Design the upper looper of an overlocker, the hook that carries a thread over the cloth's edge to the needles.

It is fixed to the upper end of a rising 6 mm bar. The bar's front has a flat 0.5 mm from its axis, with an M3 hole that is the datum. A square shoulder ends the flat 4.7 mm below the hole, and the bar ends 4 mm above it. The thread's eye must lie 7.3 mm above and 16.3 mm to the left of the hole, and the point about 3 mm further left.

The looper's front face runs 3.3 mm in front of the bar's axis. Another looper crosses only 0.35 mm ahead of it, so nothing may stand proud. The needles come down close by, so the reach must be slim.

A 0.4 mm polyester thread runs through it at up to 2 N, 1,300 stitches a minute, in lint. 60,000 a year.

Thread cuts grooves in soft steel and catches on any edge, so the looper is stainless steel 420, hardened to about 50 HRC and polished. The curved hook, thick heel and small eyes would take many cuts from bar; metal injection moulding forms them together.

The heel is 2.8 mm thick, which brings the front face from the flat to its 3.3 mm. Its lower edge is square and stands 0.05 mm off the bar's shoulder, so one screw is enough: should the looper slip round it, the shoulder stops it after about 1 degree, or 0.36 mm at the point. The screw is countersunk, to keep the front clear for the other looper.

The blade is 1.5 mm thick and about 3 mm wide along its reach. It ends in a point about 0.5 mm square, thinned from the back so that the front stays flat.

Two 1 mm eyes lead the 0.4 mm thread. It goes back through one at the knee, runs behind the blade and comes forward through the one near the point. Sharp rims and edges would fray the thread, so both rims of each eye are rounded by 0.3 mm and the blade's edges, round the point too, by 0.2 mm.

CAD program (OpenSCAD, mm):

```openscad
/* Upper looper. About its screw, at the front face: x points up the bar, y to the left and z to the front. Its square heel stands just off the bar's shoulder; the thread goes back through its knee and forward through its eye. */

$fn = 96;
eps = 0.01;

UPPER_Y = 51;
HOLDER_Y = 54.3;
BLADE_T = 1.5;
UPPER_EYE = [7.3, 16.3];
KNEE_EYE = [6, 2];

HOLDER_SEAT = 0.5;

EDGE_R = 0.2;
EDGE_STEPS = 6;
BEND_STEPS = 3;
EYE_D = 1;
RIM_R = 0.3;
SCREW_D = 3.2;
SCREW_HEAD_D = 6.72;

// x, y and, where the corner is rounded, its radius
blade = [[2, -3], [7, -1.5, 4], [9, 7, 12], [8.6, 16.6, 5], [8.15, 19.5], [7.65, 19.5], [6, 16.3, 5], [6, 8, 6], [2, 3]];

// the point, thinned from just beyond the eye's rounded rim
point = [[17.6, -BLADE_T], [19.7, -0.45]];
point_slope = (point[1].y - point[0].y) / (point[1].x - point[0].x);
point_angle = atan(point_slope);
bend_y = point[0].x - EDGE_R * tan(point_angle / 2);

function xy(i) = let (c = blade[i % len(blade)]) [c.x, c.y];

// a corner of the outline, as columns: the centre of the edge's rounding,
// the direction outwards and the tilt of the back face
function corner(i, tilt = 0) =
    let (
        before = xy(i) - xy(i + len(blade) - 1),
        after = xy(i + 1) - xy(i),
        heading = atan2(before.y, before.x),
        turn = atan2(cross(before, after), before * after),
        rounded = len(blade[i]) > 2,
        r = sign(turn) * (rounded ? blade[i][2] : EDGE_R),
        centre = xy(i)
            - r * tan(turn / 2) * [cos(heading), sin(heading)]
            + r * [-sin(heading), cos(heading)],
        steps = ceil(abs(turn) / (rounded ? 3 : 15))
    )
    [for (k = [0:steps])
        let (t = heading + turn * k / steps, out = [sin(t), -cos(t)])
        [centre + (r - EDGE_R) * out, out, tilt]];

// the columns where the back face bends, between columns a and b
function bend(a, b) =
    let (p = a[0] + (b[0] - a[0]) * (bend_y - a[0][1]) / (b[0][1] - a[0][1]))
    [for (k = [0:BEND_STEPS])
        [p, a[1], a[2] + (b[2] - a[2]) * k / BEND_STEPS]];

// height of the centre of the back edge's rounding
function back_z(y) = max(
    -BLADE_T + EDGE_R,
    point[0].y + (y - point[0].x) * point_slope + EDGE_R / cos(point_angle)
);

// a point on the rounding, from direction a at t = 0 to direction b at t = 1
function on_edge(centre, a, b, t) =
    let (angle = acos(a * b))
    centre + EDGE_R * (
        a * (sin((1 - t) * angle) / sin(angle))
        + b * (sin(t * angle) / sin(angle))
    );

// a face without its repeated vertices
function distinct(face) =
    [for (i = [0:len(face) - 1])
        if (face[i] != face[(i + 1) % len(face)]) face[i]];

// the blade's edges, and all round the point's end, are rounded
module looper_blade() {
    upper = concat(corner(0), corner(1), corner(2), corner(3));
    tip = concat(corner(4, point_angle), corner(5, point_angle));
    lower = concat(corner(6), corner(7), corner(8));

    columns = concat(
        upper,
        bend(upper[len(upper) - 1], tip[0]),
        tip,
        bend(tip[len(tip) - 1], lower[0]),
        lower
    );
    n = len(columns);
    upper_bend = len(upper);
    lower_bend = upper_bend + BEND_STEPS + 1 + len(tip);

    // from the front face round to the back face
    rings = concat(
        [for (k = [EDGE_STEPS:-1:0])
            [for (c = columns)
                on_edge([c[0][0], c[0][1], -EDGE_R],
                    [c[1][0], c[1][1], 0], [0, 0, 1], k / EDGE_STEPS)]],
        [for (k = [0:EDGE_STEPS])
            [for (c = columns)
                on_edge([c[0][0], c[0][1], back_z(c[0][1])],
                    [c[1][0], c[1][1], 0], [0, sin(c[2]), -cos(c[2])],
                    k / EDGE_STEPS)]]
    );
    last = len(rings) - 1;

    // columns that meet in a ring share their vertex
    function id(k, i) =
        i > 0 && rings[k][i] == rings[k][i - 1] ? id(k, i - 1) : k * n + i;

    front = [for (i = [n - 1:-1:0]) id(0, i)];
    sides = [for (k = [0:last - 1], i = [0:n - 1])
        let (
            j = (i + 1) % n,
            a = id(k, i),
            b = id(k, j),
            c = id(k + 1, j),
            d = id(k + 1, i)
        )
        each [[a, b, c], [a, c, d]]];
    back = concat(
        [for (i = [0:upper_bend]) id(last, i)],
        [for (i = [lower_bend + BEND_STEPS:n - 1]) id(last, i)]
    );
    back_bend = [for (k = [0:BEND_STEPS - 1]) [
        id(last, upper_bend + k),
        id(last, upper_bend + k + 1),
        id(last, lower_bend + BEND_STEPS - k - 1),
        id(last, lower_bend + BEND_STEPS - k)
    ]];
    back_point = [for (i = [upper_bend + BEND_STEPS:lower_bend]) id(last, i)];

    polyhedron(
        points = [for (ring = rings) each ring],
        faces = [
            for (face = concat([front], sides, [back], back_bend, [back_point]))
                let (f = distinct(face))
                if (len(f) > 2) f
        ],
        convexity = 4
    );
}

module heel() {
    thickness = HOLDER_Y - UPPER_Y - HOLDER_SEAT;
    translate([0, 0, -thickness])
        linear_extrude(thickness)
            hull()
                for (side = [-1, 1]) {
                    translate([-4.65 + 1, side * (4.5 - 1)]) circle(r = 1);
                    translate([4.5 - 4, side * (4.5 - 4)]) circle(r = 4);
                }
}

module screw_hole() {
    translate([0, 0, -5])
        cylinder(h = 5 + eps, d = SCREW_D);
    translate([0, 0, -SCREW_HEAD_D / 2])
        cylinder(h = SCREW_HEAD_D / 2 + eps, r1 = 0, r2 = SCREW_HEAD_D / 2 + eps);
}

// both rims of each eye are rounded, so that they don't fray the thread
module eye() {
    rim = EYE_D / 2 + RIM_R;
    rotate_extrude($fn = 48)
        difference() {
            translate([0, -BLADE_T - eps])
                square([rim, BLADE_T + 2 * eps]);
            hull()
                for (z = [-RIM_R, -BLADE_T + RIM_R])
                    translate([rim, z])
                        circle(r = RIM_R, $fn = 32);
        }
}

difference() {
    union() {
        looper_blade();
        heel();
    }
    screw_hole();
    for (p = [UPPER_EYE, KNEE_EYE])
        translate([p.x, p.y, 0])
            eye();
}
```
